Two gears of a small servo turn independently on one fixed pin, greased, at up to 2,580 and 172 rpm. From the underside of the brass bush that grips its foot, the neighbours are that bush, bore 1.98 mm, from 0 to 1.5 mm; the first gear, nylon, bore 2.01 mm, from 1.55 to 4.95 mm; the third gear, steel, bore 2.00 mm, from 5.0 to 12.15 mm; and a second brass bush, bore 2.00 mm, from 12.25 mm to a blind end at 13.75 mm, which must slip off by hand. At stall the third gear loads the pin sideways with 120 N at 7.2 mm and 55 N at 10.9 mm, both in the same direction, and 30,000 pins are needed each year.

Bending decides the material. Held in the middle of each bush, the pin takes about 65 N at its foot, and 65 N x 6.5 mm gives some 420 N mm under the larger load. On a 1.99 mm section that is about 540 MPa. Soft steel would take a set, so the pin is bearing steel 100Cr6, cut from bar, hardened and ground. The hard, smooth surface also suits two gears that run on it all the time.

One diameter does every job. At 1.99 mm it is 0.01 mm over the foot bush's bore and presses in, yet it leaves 0.01 mm of play in the steel gear and the upper bush and 0.02 mm in the nylon gear. A plain cylinder without steps can be ground in one pass.

The length of 13.65 mm stops 0.1 mm short of the blind end, so the pin never holds the case open. Chamfers of 0.3 mm lead it into both bushes.

The model, in build123d:

```python
"""Centre pin."""

from build123d import *

DECK_Z = 22.4
PIN_D = 2
PIN_PLAY = 0.01
PIN_EDGE = 0.3
END_PLAY, ROOF_PLAY, PIN_FLOAT = 0.05, 0.1, 0.1  # under each gear, over each stack, and over each pin
BUSH_H = 1.5
BUSH_PROUD = 0.15
DECK_BUSH_Z = DECK_Z + BUSH_PROUD - BUSH_H
GEAR_1_Z = DECK_BUSH_Z + BUSH_H + END_PLAY
GEAR_1_H = 3.4
GEAR_3_Z = GEAR_1_Z + GEAR_1_H + END_PLAY
PINION_3_L = 4.75
WHEEL_3_T = 2.4
GEARS_TOP = GEAR_3_Z + PINION_3_L + WHEEL_3_T
ROOF_BUSH_Z = GEARS_TOP + ROOF_PLAY
PINS_TOP = ROOF_BUSH_Z + BUSH_H - PIN_FLOAT
CENTRE_PIN_L = PINS_TOP - DECK_BUSH_Z
ON_FLOOR = (Align.CENTER, Align.CENTER, Align.MIN)
d = PIN_D - PIN_PLAY
length = CENTRE_PIN_L
edge = PIN_EDGE

with BuildPart() as pin:
    Cylinder(d / 2, length, align=ON_FLOOR)
    chamfer(pin.edges().filter_by(GeomType.CIRCLE), edge)

result = pin.part
```
